The first gear of a small toy drive sits on the motor's shaft. Measure z along the shaft from a plane 2.1 mm in front of the motor's face; the case's floor ends at z -0.5.

The shaft is 2.0 mm steel with ten straight flutes, and ends at z 7.4. The gear has to stay on it for life without glue, at a repeatable height.

It drives an acetal wheel at 13.5 mm centre distance: 42 teeth, module 0.5, 20° pressure angle, profile shift -0.3, lying from z 0.5 to 3.5. The stage must reduce 3.5 to 1. Another wheel on that same axis, of tip radius 10.85, lies from z 7.7 to 10.7.

The motor runs at about 7,250 rpm and stalls at 2 N mm. There are two in each robot, so 200,000 a year.

The ratio fixes 12 teeth. With so few, a plain tooth would be undercut; a shift of +0.3 just avoids that and matches the wheel's -0.3. The face is 4 mm, half a millimetre more than the wheel at each end.

Tooth load is small, 2 / 3 = 0.7 N at stall. The press fit is the harder duty. The bore is 1.92 on a 2.0 shaft, a stretch of about 4 %, which tough nylon takes better than acetal. Nylon also runs against the wheel as an unlike plastic.

A hub carries the grip on to the shaft's end, 7.1 mm in all behind the bore's 0.3 lead-in. There a 1 mm end wall with a 1.1 hole forms a shoulder, and pressing until the shaft meets it sets the height. The hub runs past z 7.7, where the other wheel leaves a radius of only 13.5 - 10.85 = 2.65. So it is 4.2 across at the teeth, tapers to 4.12 by z 7.7 and clears that wheel by 0.59.

It is injection moulded, teeth and bore in one shot.

The model, in FreeCAD:

```python
"""Pinion. It is pressed on until the shaft's end meets the shoulder in its hub."""

import math
import FreeCAD as App
import Part
from FreeCAD import Vector

CORE_DRAFT = 0.6
LEAD_IN = 0.3
MODULE = 0.5
PINION_TEETH = 12
SHIFT = 0.3
BACKLASH = 0.07
PINION_W = 4
FIRST_GEAR_Z = 2.6
PRESS = 0.08
PINION_Z, PINION_HUB_D, PINION_END_T = FIRST_GEAR_Z - 0.5, 4.2, 1
MOTOR_SHAFT_D = 2
MOTOR_SHAFT_L = 9.5


def tan(degrees):
    return math.tan(math.radians(degrees))


def polar(r, degrees):
    return Vector(r * math.cos(math.radians(degrees)), r * math.sin(math.radians(degrees)), 0)


def peg(at, d, z0, z1, draft=CORE_DRAFT):
    """A round of diameter d at z0 that narrows toward z1."""
    base, way, length = Vector(*at, z0), Vector(0, 0, math.copysign(1, z1 - z0)), abs(z1 - z0)
    if draft:
        return Part.makeCone(d / 2, d / 2 - length * tan(draft), length, base, way)
    return Part.makeCylinder(d / 2, length, base, way)


def lead_in(at, d, z, way):
    """The chamfer at the mouth of a bore that runs from z toward 'way'."""
    return Part.makeCone(d / 2 + LEAD_IN, d / 2 - 0.1, LEAD_IN + 0.1, Vector(*at, z), Vector(0, 0, way))


def teeth(count, shift, turn):
    """An involute spur gear's outline; with turn 0 a tooth stands on the y axis."""
    pressure, pitch = math.radians(20), MODULE * count / 2
    base, tip, root = pitch * math.cos(pressure), pitch + MODULE * (1 + shift), pitch - MODULE * (1.25 - shift)

    def involute(a):
        return math.tan(a) - a

    def half(r):
        return math.degrees((math.pi / 2 + 2 * shift * math.tan(pressure) - BACKLASH / MODULE) / count
                            + involute(pressure) - involute(math.acos(min(base / r, 1))))

    start, edges = max(base, root), []
    for k in range(count):
        at = 90 + (k + turn) * 360 / count
        rise, fall = [[polar(r, at + side * half(r)) for r in (start, (start + tip) / 2, tip)] for side in (-1, 1)]
        feet = [polar(root, a) for a in (at - half(root), at + half(root), at + 360 / count - half(root))]
        if root < base:
            edges.append(Part.makeLine(feet[0], rise[0]))
        edges.append(Part.Arc(*rise).toShape())
        edges.append(Part.makeLine(rise[2], fall[2]))
        edges.append(Part.Arc(*fall[::-1]).toShape())
        if root < base:
            edges.append(Part.makeLine(fall[0], feet[1]))
        edges.append(Part.makeLine(feet[1], feet[2]))
    return Part.Face(Part.Wire(edges))


depth, bore = MOTOR_SHAFT_L - PINION_Z, MOTOR_SHAFT_D - PRESS
pinion = teeth(PINION_TEETH, SHIFT, 0).extrude(Vector(0, 0, PINION_W))
pinion = pinion.fuse(peg((0, 0), PINION_HUB_D, PINION_W, depth + PINION_END_T))
pinion = pinion.cut(peg((0, 0), bore, 0, depth, 0))
pinion = pinion.cut(peg((0, 0), 1.1, depth, depth + PINION_END_T, 0))
pinion = pinion.cut(lead_in((0, 0), bore, 0, 1))

result = pinion.removeSplitter()
Part.show(result)
```
